- Holds the kingpin's bearings and the steering motor of one rover wheel, and hangs on the upper wishbone.
- Datum: the kingpin's axis; heights are above the axle's centre.
- Below: the kingpin's flange ends at 86. Two 32006 bearings (30 x 55 x 17, cups 13 wide) have their cup backs at 113 and 121. Seal 40 x 62 x 7 under them.
- Above: steering gearmotor with its face at 150, pilot 62 mm, flange 94 mm, six M5 on 83.
- Inboard: wishbone fork, 56 mm clear, with a 12 mm pivot 61 mm from the axis at height 120. Flanged bushes 12 x 14 x 12, flanges 1 mm thick; 0.5 mm end play.
- Steering is ±50° and must end on a 12 mm pin that turns with the wheel, 43 mm outboard, its tip at 101.
- Loads: 150 N m steering; in a jolt, 2.2 kN upward and 2.5 kN sideways at the pivot.
- Outdoors, ash and rain; 4 a year.

Everything but the wishbone sits on one axis, so the body is a 94 mm cylinder, the size of the motor's flange, from height 88 to 150. That leaves 2 mm over the turning flange. I mill it from 7075, from above and below, and bore the lug from the side.

An 8 mm web with a 48 mm bore separates the two cup seats. The upper bore opens to 62 mm and so locates the motor directly.

The lug is 53.5 mm wide: 56 less two bush flanges and the play. It is 26 mm high, which leaves 6 mm round the 14 mm bush bore. A jolt, 3.3 kN in all, loads the two bushes with about 12 MPa. The steering's 150 N m also goes into the wishbone through them. Their middles are 43.5 mm apart, so it puts 150 / 0.0435 = 3.4 kN on each, or 24 MPa on 12 x 12 mm. With a jolt at the same time, the worse one bears 4.8 kN, or about 34 MPa. Steel bushes with a PTFE lining take over 100 MPa in slow movement.

For the stop, a curved notch 12.5 mm wide and 15 mm deep is milled into the underside. The pin enters it by 13 mm. At full steering torque it presses with 150 / 0.043 = 3.5 kN, or 27 MPa on 10 x 13 mm, since the notch is open at the rim.

CAD program (build123d, mm):

```python
"""Steering head."""

import math
from build123d import *

PITCH = {2: 0.4, 2.5: 0.45, 3: 0.5, 4: 0.7, 5: 0.8, 6: 1, 8: 1.25, 10: 1.5, 12: 1.75}
CUP_FIT = 0.03
LEAD_IN = 0.5
STEER = 50
LOCK_PIN, LOCK_R, LOCK_WAY, LOCK_DEEP = (12, 40), 43, 12.5, 15  # a pin in the knuckle ends the steering's range in a notch of the head
HUB_BEARING, KINGPIN_BEARING = (40, 68, 19, 14.5), (30, 55, 17, 13)  # 32008 and 32006: bore, outside, width, width of the cup
KINGPIN_SEAL = (40, 62, 7)
HUB_CUP_D, KINGPIN_CUP_D = (round(size[1] - CUP_FIT, 2) for size in (HUB_BEARING, KINGPIN_BEARING))
HEAD_D, HEAD_LOW, HEAD_SHOULDER, HEAD_TOP = 94, 88, (113, 121), 150
STEER_PCD = 83
STEER_SCREW = 5
HEAD_LUG = (-61, 120)
BONE_T = 26
FORK_GAP = 56
BUSH_D = 14
END_PLAY = 0.5
X = (1, 0, 0)
Y = (0, 1, 0)
MIDDLE = [(0, 0)]


def face(origin, normal):
    """A plane to drill into or to screw onto. Its own x is the piece's x, or y on a face that looks along x."""
    return Plane(origin, x_dir=Y if abs(normal[0]) > 0.9 else X, z_dir=normal)


def level(z, way=1):
    return face((0, 0, z), (0, 0, way))


def polar(r, degrees):
    return r * math.cos(math.radians(degrees)), r * math.sin(math.radians(degrees))


def ring(pcd, count, start=0):
    return [polar(pcd / 2, start + 360 * k / count) for k in range(count)]


def outline(corners, plane=Plane.XY):
    """A face through corners (u, v); a third number rounds that corner, or chamfers it if negative."""
    points, edges, ends = [Vector(*c[:2]) for c in corners], [], []
    for k, (corner, p) in enumerate(zip(corners, points)):
        size = corner[2] if len(corner) > 2 else 0
        a, b = (points[k - 1] - p).normalized(), (points[(k + 1) % len(points)] - p).normalized()
        half = math.radians(a.get_angle(b)) / 2
        back = size / math.tan(half) if size > 0 else -size
        ends.append((p + a * back, p + b * back))
        if size > 0:
            edges.append(Edge.make_three_point_arc(ends[-1][0], p + (a + b).normalized() * size * (1 / math.sin(half) - 1), ends[-1][1]))
        elif size:
            edges.append(Edge.make_line(*ends[-1]))
    edges += [Edge.make_line(p[1], q[0]) for p, q in zip(ends, ends[1:] + ends[:1]) if (q[0] - p[1]).length > 1e-6]
    flat = Face(Wire(edges))
    return plane * (flat if flat.normal_at().Z > 0 else -flat)


def turn(section, plane=Plane.XY, mode=Mode.ADD):
    """Revolves a half section (radius, height) about the plane's normal."""
    revolve(outline(section, Plane(plane.origin, x_dir=plane.x_dir, z_dir=-plane.y_dir)), Axis(plane.origin, plane.z_dir), mode=mode)


def holes(plane, points, *steps, sink=0):
    """Holes into a face: each step is a diameter and the depth that it reaches; sink is a countersink's diameter."""
    section, top = [(0, 0)], 0
    if sink:
        top = (sink - steps[0][0]) / 2
        section.append((sink / 2, 0))
    for d, depth in steps:
        section += [(d / 2, -top), (d / 2, -depth)]
        top = depth
    tool = Solid.revolve(Face(Wire.make_polygon([(r, 0, z) for r, z in [*section, (0, -top)]])), 360, Axis.Z)
    add([plane.location * Pos(*p) * tool for p in points], mode=Mode.SUBTRACT)


def tapped(size, depth):
    """A blind thread and the tap drill's hole under it."""
    return (size, depth), (round(size - PITCH[size], 1), depth + 3 * PITCH[size])


def pin_way(r, start, end, pin, width):
    """A curved slot whose ends stop a pin at these angles."""
    play = math.degrees((width - pin) / 2 / r)
    SlotArc(Edge.make_circle(r, start_angle=start + play, end_angle=end - play), width)


STEER_SCREWS = ring(STEER_PCD, 6, 30)
LUG_W = FORK_GAP - 2 - END_PLAY


def cross_holes(half, points, d):
    holes(face((half, 0, 0), X), points, (d, 2 * half))


with BuildPart() as head:
    turn([(0, HEAD_LOW), (HEAD_D / 2, HEAD_LOW), (HEAD_D / 2, HEAD_TOP), (0, HEAD_TOP)])
    lug = [(-LUG_W / 2, -30), (-LUG_W / 2, HEAD_LUG[0] - BONE_T / 2), (LUG_W / 2, HEAD_LUG[0] - BONE_T / 2), (LUG_W / 2, -30)]
    extrude(outline(lug, level(HEAD_LUG[1])), BONE_T / 2, both=True)
    fillet([e for e in head.edges().filter_by(Axis.Z) if abs(abs(e.center().X) - LUG_W / 2) < 0.01 and e.center().Y > -HEAD_D / 2], 8.5)
    top, low = level(HEAD_TOP), level(HEAD_LOW, -1)
    holes(top, MIDDLE, (KINGPIN_SEAL[1], 12), (KINGPIN_CUP_D, HEAD_TOP - HEAD_SHOULDER[1]), (KINGPIN_BEARING[1] - 7, HEAD_TOP - HEAD_SHOULDER[0]), sink=KINGPIN_SEAL[1] + 2 * LEAD_IN)
    holes(low, MIDDLE, (KINGPIN_SEAL[1], KINGPIN_SEAL[2]), (KINGPIN_CUP_D, HEAD_SHOULDER[0] - HEAD_LOW), sink=KINGPIN_SEAL[1] + 2 * LEAD_IN)
    holes(top, STEER_SCREWS, *tapped(STEER_SCREW, 10))
    with BuildSketch(level(HEAD_LOW)):
        pin_way(LOCK_R, 90 - STEER, 90 + STEER, LOCK_PIN[0], LOCK_WAY)
    extrude(amount=LOCK_DEEP, mode=Mode.SUBTRACT)
    cross_holes(LUG_W / 2, [HEAD_LUG], BUSH_D)

result = head.part
```
